This part holds one end of an open drive belt and is drawn toward a wall to tension it.

- Belt: HTD 5M, 25 mm wide, steel cords. Its back is 1.15 mm from the plane of the cords.
- A toothed plate, 30 × 39 × 6 mm, presses the belt's end onto this part with four M4 × 16 screws on 20 × 31 mm.
- The wall lies across the belt's line. Two M5 screws come through it in the plane of the cords, 13 mm to either side of the belt's middle.
- Belt pull: up to 1.43 kN, reversing to slack thousands of times a day.
- About 9 mm of take-up must remain between part and wall.
- Quantity: 1,200 a year, four per robot.

The screws have to pull in line with the cords. If they sat in the middle of a flat 12 mm block, 7 mm below the cords, each pull would also bend them with 1,430 × 0.00715 = 10 N m, and reversing loads would tire them.

So the block has a head. Under the clamp it is 12 mm thick, which gives the M4 screws 8 mm of thread. Beyond the belt's end it rises to 19 mm and surrounds the cord plane, leaving 3.5 mm of metal over the M5 threads. Each M5 then carries a plain 715 N.

The head is 24 mm long for 19 mm of thread, so the screws keep their hold over the whole take-up. At 39 mm the part is as wide as the toothed plate. All faces are flat and square, and 6061-T6 plate is milled in two set-ups, with the M5 holes drilled in a jig.

The part in build123d (millimetres):

```python
"""Belt tensioner."""

import math
from typing import NamedTuple
from build123d import *

PITCH = {3: 0.5, 4: 0.7, 5: 0.8, 6: 1, 8: 1.25, 10: 1.5}


def grid(dx, dy, x=0, y=0):
    """The four corners of a hole pattern."""
    return [(x + i * dx / 2, y + j * dy / 2) for i in (-1, 1) for j in (-1, 1)]


class Motor(NamedTuple):
    """An AC servo motor with a standard 60 or 80 mm flange."""
    name: str
    flange: int
    spigot: float
    circle: float
    screw: int
    shaft: float
    body: float
    stator: float
    brake: float
    torque: float


MOTOR_Y = Motor("Vertical motor", 80, 70, 90, 6, 19, 72, 124, 48, 2.39)
TOOTH = 5
BELT_BACK = 1.15
IDLER_D = 60
BELT_SET = 0.15  # how far the taut belt beds onto an idler
IDLER_R = IDLER_D / 2 + BELT_BACK - BELT_SET
ANCHOR_T = 12
CLAMP_L = 30
CLAMP_T = 6
CLAMP_EDGE = 7
TENSION_HEAD, TENSION_THREAD, TENSION_SCREWS = 24, 19, (-13, 13)  # these screws lie in the plane of the cords


class Drive(NamedTuple):
    """A motor and reducer whose pulley climbs along an open belt."""
    name: str
    motor: Motor
    teeth: int
    width: int
    offset: float  # from the pulley's axis to the belt's straight run
    length: int
    wrap: int = 90  # round each idler

    @property
    def radius(self):
        return self.teeth * TOOTH / math.tau

    @property
    def straight(self):
        """The belt between the pulley and an idler."""
        wrap = math.radians(self.wrap)
        return (self.offset - IDLER_R + (self.radius + IDLER_R) * math.cos(wrap)) / math.sin(wrap)

    @property
    def idlers(self):
        wrap = math.radians(self.wrap)
        return [(self.offset - IDLER_R, side * ((self.radius + IDLER_R) * math.sin(wrap) + self.straight * math.cos(wrap))) for side in (-1, 1)]


DRIVE_Y = Drive("Vertical", MOTOR_Y, 30, 25, 66, 765)


def clamp_holes(width):
    return grid(20, width + 6)


X = Vector(1, 0, 0)
Z = Vector(0, 0, 1)
CUT = Mode.SUBTRACT
ON_BASE = (Align.CENTER, Align.CENTER, Align.MIN)


def block(x0, x1, y0, y1, z0, z1, mode=Mode.ADD):
    with Locations(((x0 + x1) / 2, (y0 + y1) / 2, (z0 + z1) / 2)):
        Box(abs(x1 - x0), abs(y1 - y0), abs(z1 - z0), mode=mode)


def level(points, z):
    return [(x, y, z) for x, y in points]


def boss(points, way, d, length, mode=Mode.ADD):
    with Locations(*[Plane(p, z_dir=way) for p in points]):
        Cylinder(d / 2, length, align=ON_BASE, mode=mode)


def drill(points, way, d, depth):
    boss(points, way, d, depth, CUT)


def tap(points, way, m, depth):
    """A blind thread, with its core hole three pitches deeper."""
    drill(points, way, m, depth)
    drill(points, way, round(m - PITCH[m], 1), depth + 3 * PITCH[m])


width = DRIVE_Y.width

half, head = width / 2 + CLAMP_EDGE, -CLAMP_L / 2 - TENSION_HEAD
with BuildPart() as body:
    block(head, CLAMP_L / 2, -half, half, -ANCHOR_T, 0)
    block(head, -CLAMP_L / 2, -half, half, 0, BELT_BACK + CLAMP_T)
    drill(level(clamp_holes(width), 0), -Z, 4, ANCHOR_T)
    tap([(head, y, BELT_BACK) for y in TENSION_SCREWS], X, 5, TENSION_THREAD)

result = body.part
```
